On each side of a road sweeper's body an opening gives access to batteries and dust drawers, and lets the fan's air out. Design the panel that shuts it; the slats, hinges and latch exist.

The datum is the opening's centre, x away from the hinges, y up.
- Opening: 558 × 803, corner radius 69. A frame behind it reaches 16 inward all round.
- Two hinges: pin line at x -277, middles at y -173 and 165. Each has two M5 screws, 20 inward from the pin and 44 apart.
- Flush latch: body 125 × 87, screws M5 at 144 × 64. Its bolt reaches 97 from the latch's middle toward +x and must catch behind the frame by at least 10.
- Ten louvre slats, 265 long, at 44 pitch, are fixed on from behind.

Rain, hands, daily opening. 100 a year, half for each side of the vehicle.

A flat sheet of 1.2 mm DC01, laser-cut, is enough. The frame backs it all round, and the ten slats brace its largest window. At about 3 kg it swings easily.

It measures 550 × 795 with 65 mm corners, which leaves an even 4 mm gap in the opening.

The slats share one window of 255 × 430: ten pitches high less the 10 mm of a lip, with 5 mm of each slat's end behind the sheet for the weld. One window is quicker to cut than ten slots. It lies 33 mm toward the hinges, to leave room for the latch.

Driven rain sets the window's upper edge. Each slat rises 40 mm above its lip, and so 6 mm past the lower edge of the next lip; but the topmost has no lip above it, and ends at y 216. In a window of the full ten pitches the edge would lie at y 220, and rain would drive through the 4 mm between them. So the edge lies 10 mm lower, at y 210, and laps the topmost slat by the same 6 mm; the window is centred at y -5.

The latch's cut-out, 126 × 88, is centred at x 180. The bolt then reaches x 277, and catches 14 mm behind the frame.

The hinge and latch holes are 5.5 for the M5 screws. As the sheet is flat, the same blank turned over fits the other side. Outline and windows are broken by 0.3 mm on both faces, because hands meet them daily.

CAD program (build123d, mm):

```python
"""Hatch."""

from functools import cache
from build123d import *

SIDES = (-1, 1)  # left, right
CUT = Mode.SUBTRACT
SKIN = 1.2
EDGE_BREAK = 0.3  # on cut edges that hands meet, where the piece is too large to tumble
CLEAR = {3: 3.2, 5: 5.5, 6: 6.6, 8: 9, 10: 11, 12: 13}  # clearance holes
HATCH = (550, 795)
HATCH_AT = (945, 1078)
HATCH_R = 65
HATCH_GAP = 4
HATCH_HINGE_ZS, HINGE_SCREWS = (905, 1243), (20, 44)
LOUVRE_L = 255
LOUVRE_R = 20
LOUVRES = 10
LOUVRE_PITCH = 44
LOUVRE_X = -33
SLAT_LAP = (5, 10)  # how far a slat's ends lie behind the sheet, and the height of its lip
LATCH = (126, 88)
LATCH_X = 180
LATCH_BOLTS = (144, 64)


def corners(length, width):
    return [(i * length / 2, k * width / 2) for i in SIDES for k in SIDES]


def outline(points, radius=0):
    """A polygon; a third number rounds that corner, radius all the others."""
    with BuildSketch() as sketch:
        Polygon(*[p[:2] for p in points], align=None)
        for point in points:
            if size := (point[2] if len(point) > 2 else radius):
                fillet(sketch.vertices().sort_by_distance((*point[:2], 0))[0], size)
    return sketch.sketch


def oblong(length, width, radius=0, at=(0, 0)):
    return outline([(at[0] + x * length / 2, at[1] + y * width / 2) for x, y in ((-1, -1), (1, -1), (1, 1), (-1, 1))], radius)


def slab(profile, plane, low, high, mode=Mode.ADD):
    """Extrudes a profile between two heights over its plane."""
    with BuildSketch(plane.offset(low)) as sketch:
        add(profile)
    extrude(sketch.sketch, amount=high - low, dir=plane.z_dir, mode=mode)


def holes(d, points, plane=Plane.XY, low=-2000, high=2000, mode=CUT):
    with BuildSketch(plane.offset(low)) as sketch:
        with Locations(*[tuple(p) for p in points]):
            Circle(d / 2)
    extrude(sketch.sketch, amount=high - low, dir=plane.z_dir, mode=mode)


def deburred(edge, profile, t, plane=Plane.XY, bored=()):
    """A cut plate whose outline and openings are broken on both faces; an edge of 0 gives its blank."""
    with BuildPart() as part:
        slab(profile, plane, -t / 2, t / 2)
        if edge:
            chamfer(part.faces().filter_by(plane).edges(), edge)
        for d, points in bored:
            holes(d, points, plane)
    return part.part


def hinge_screws(side):
    return [(side * HINGE_SCREWS[0], s * HINGE_SCREWS[1] / 2) for s in SIDES]


HATCH_HINGE_X = HATCH_AT[0] - (HATCH[0] + HATCH_GAP) / 2


def hinge_holes(side, x=0, z=0):
    return [(HATCH_HINGE_X - u - x, at + v - z) for at in HATCH_HINGE_ZS for u, v in hinge_screws(side)]


@cache
def make_hatch(edge=EDGE_BREAK):
    """Up is +y, and the hinges are toward -x; the right hatch is the left one turned over."""
    with BuildSketch() as sheet:
        add(oblong(*HATCH, HATCH_R))
        # The louvre window's upper edge laps the topmost slat, as the next lip does the others
        add([oblong(LOUVRE_L, LOUVRES * LOUVRE_PITCH - SLAT_LAP[1], LOUVRE_R, (LOUVRE_X, -SLAT_LAP[1] / 2)), oblong(*LATCH, at=(LATCH_X, 0))], mode=CUT)
    return deburred(edge, sheet.sketch, SKIN, bored=[(CLEAR[5], hinge_holes(-1, *HATCH_AT) + [(LATCH_X + x, y) for x, y in corners(*LATCH_BOLTS)])])


result = make_hatch()
```
